- A rider in the water steers a rescue craft by pressing this pad with a wet or gloved hand.
- It lies on a flat of the deck, sunk 1 mm below what surrounds it, which has room for the pad out to x = ±55 and y = 20. Datum: a point on that flat, x along the pad.
- At (0, -1) stands a sealed switch: a hexagon 8 mm across flats and 2.7 high, with a button that reaches 3.5 mm and travels 0.6 mm.
- At (±26, -3.8) stand two metal studs: neck 5 mm diameter and 1.3 high, head 6.6 mm, 2.8 high in all.
- The switch seals its own hole, so the pad needn't be watertight.
- Arms and ropes slide across it; nothing should catch.
- Sun, salt water and sand.
- 1,000 a year. The other side of the craft has a mirrored pad.

The pad has to flex over the switch, grip the studs and survive sunlight, which suits compression moulded EPDM. It needs no screws: sockets shaped like the studs let it button on, and it can be pulled off to rinse out sand.

The body is a blade 92 mm long, 29 mm wide and 5 mm high. With sides square to the deck, 5 mm high and 7.5 mm at the key, it would catch a rope, which could pull the pad off its studs. So both long sides and both tips are 30° ramps, 7 mm long at the blade and 11 mm at the key, and the pad ends at x = ±46 and y = 16.5, for which the flat has room. A rope that is pulled level climbs such a ramp at any friction below 1 / tan 30° = 1.7; dry rubber has about 1.

The ramps end in an edge 1 mm thick all round, level with the deck. An edge that ran out to 0.2 mm would have too little rubber to mould cleanly or to last.

A raised key, 37 x 6.5 mm on top and 7.5 mm high, stands 2.5 mm above the blade and can be found by touch. Under it a 33 x 7.6 mm hollow leaves a 2.2 mm roof, 1.6 mm at its long edges, which gives under a finger. A 4 mm pip at the hollow's lower side ends 3.5 mm above the flat, just at the switch's button, so a press anywhere near the middle works it. A 9.6 mm pocket clears the corners of the hexagon.

The model, in OpenSCAD:

```openscad
// Starboard key pad.

$fn = 96;
eps = 0.01;

// under each pad
KEY_SWITCH = [0, -1];
KEY_POCKET = [9.6, 3.5];
KEY_STUDS = [[-26, -3.8], [26, -3.8]];

// diameter and height of the studs that a pad is buttoned on
STUD_NECK = [5, 1.3];
STUD_HEAD = [6.6, 2.8];

// heights of edge, blade and key over the flat, and the 30 degree slope between them
EDGE = 1;
BLADE = 5;
KEY = 7.5;
RAMP = 1 / sqrt(3);

// x, z from a tip to the key
half = [
    [46, -1],
    [46, EDGE],
    [46 - (BLADE - EDGE) / RAMP, BLADE],
    [18.5 + (KEY - BLADE) / RAMP, BLADE],
    [18.5, KEY]
];

module stud_head() {
    neck = STUD_NECK[0];
    low = STUD_NECK[1];
    head = STUD_HEAD[0];
    high = STUD_HEAD[1];
    rotate_extrude()
        polygon([
            [0, -eps], [neck / 2, -eps], [neck / 2, low], [head / 2, low],
            [head / 2, low + 0.5], [neck / 2 - 0.4, high], [0, high]
        ]);
}

// Under a key pad: sockets for its two studs, room for the switch, and a hollow
// that lets the key give, with a pip over the switch's button.
module key_room() {
    translate([0, 0, -eps])
        linear_extrude(5.3 + eps)
            difference() {
                translate([0, 2])
                    offset(r = 2)
                        square([33 - 2 * 2, 7.6 - 2 * 2], center = true);
                translate(KEY_SWITCH)
                    circle(r = 2);
            }
    translate([KEY_SWITCH[0], KEY_SWITCH[1], -eps])
        cylinder(d = KEY_POCKET[0], h = KEY_POCKET[1] + eps);
    for (p = KEY_STUDS)
        translate(p)
            stud_head();
}

module pad() {
    difference() {
        intersection() {
            // the ramps of both long sides
            rotate([90, 0, 90])
                linear_extrude(100, center = true)
                    polygon([
                        [-12.5, 0], [16.5, 0], [16.5, EDGE],
                        [2, EDGE + 14.5 * RAMP], [-12.5, EDGE]
                    ]);
            // the ramps of both tips and of the key's ends
            rotate([90, 0, 0])
                linear_extrude(40, center = true)
                    polygon(concat(
                        half,
                        [for (i = [len(half) - 1 : -1 : 0]) [-half[i][0], half[i][1]]]
                    ));
        }
        key_room();
    }
}

pad();
```
